A camera gimbal's wires run through its hollow roll shaft and would be wound up if someone kept turning the camera by hand. Limit the joint to 45° each way.

Heights are along the joint's axis, angles from its x direction. The fixed side is a tube of 18.96 mm diameter with a flat at x = 9, from height 27 to its end at 29. The moving side carries a steel pin, 3 mm thick, on a radius of 16.5 mm. At mid-travel it stands at 90°, and its tip is at height 27.3.

Windings reach up to 26.5. The rotating bell leaves a space of 19.5 mm radius and closes it at 29.7. The motor can push the pin with 0.3 N m, or 18 N. Hands may push harder. One per aircraft, 120 a year.

There is 3.2 mm of height between windings and bell, so the stop is a flat ring, 2 mm thick, level with the tube's end. The pin overlaps it by 1.7 mm.

It is laser-cut from 7075, the harder choice for an edge that a steel pin strikes. The outer radius is 18 mm, 1.5 mm inside the bell and enough to back the whole pin. Where the pin travels, the ring is cut back to 14.5 mm, which leaves it 0.5 mm of room.

The ends of that cut are set off by half the pin's thickness from the lines at 45° and 135°. The pin's centre therefore stops at 45° either side of the middle.

The bore is 19.2 mm with a flat that matches the tube's, so it goes on at one angle. Turned over, it would still fit the flat, with its gap on the far side, and the bell would go on half a turn out. So try the bell with its pin at 90° before the adhesive sets: a ring that is turned over blocks the pin there. Adhesive fills the play and shares the load with the flat.

The part in CadQuery (millimetres):

```python
"""Roll stop. z = 0 is its underside, which lies at height 27 on the joint's axis."""

import math
import cadquery as cq

SMALL_STATOR = (37, 19)
RANGES = {"pan": (-170, 170), "roll": (-45, 45), "tilt": (-120, 70)}
STOP_PIN_AT = {"pan": 180, "roll": 90, "tilt": 180}  # where each bell's pin stands in its housing at zero
STOP_PIN_D = 3
STOP_HUB_R = 14.5
STOP_R = 18
STOP_T = 2
STOP_FLAT = 9


def polar(r, angle):
    return r * math.cos(math.radians(angle)), r * math.sin(math.radians(angle))


axis = "roll"

first, last = (STOP_PIN_AT[axis] + end for end in RANGES[axis])
travel = (
    cq.Workplane("XY")
    .polyline([(0, 0)] + [polar(2 * STOP_R, first + (last - first) * k / 6) for k in range(7)])
    .close()
    .extrude(STOP_T)
)
for end in (first, last):
    travel = travel.union(
        cq.Workplane("XY")
        .transformed(rotate=(0, 0, end))
        .rect(2 * STOP_R, STOP_PIN_D, centered=(False, True))
        .extrude(STOP_T)
    )
travel = travel.cut(cq.Workplane("XY").circle(STOP_HUB_R).extrude(STOP_T))

bore_r = SMALL_STATOR[1] / 2 + 0.1
flat_x = STOP_FLAT + 0.1
flat_y = math.sqrt(bore_r**2 - flat_x**2)
bore = (
    cq.Workplane("XY")
    .moveTo(flat_x, -flat_y)
    .lineTo(flat_x, flat_y)
    .threePointArc((-bore_r, 0), (flat_x, -flat_y))
    .close()
    .extrude(STOP_T)
)

stop = cq.Workplane("XY").circle(STOP_R).extrude(STOP_T).cut(travel).cut(bore)

result = stop
```
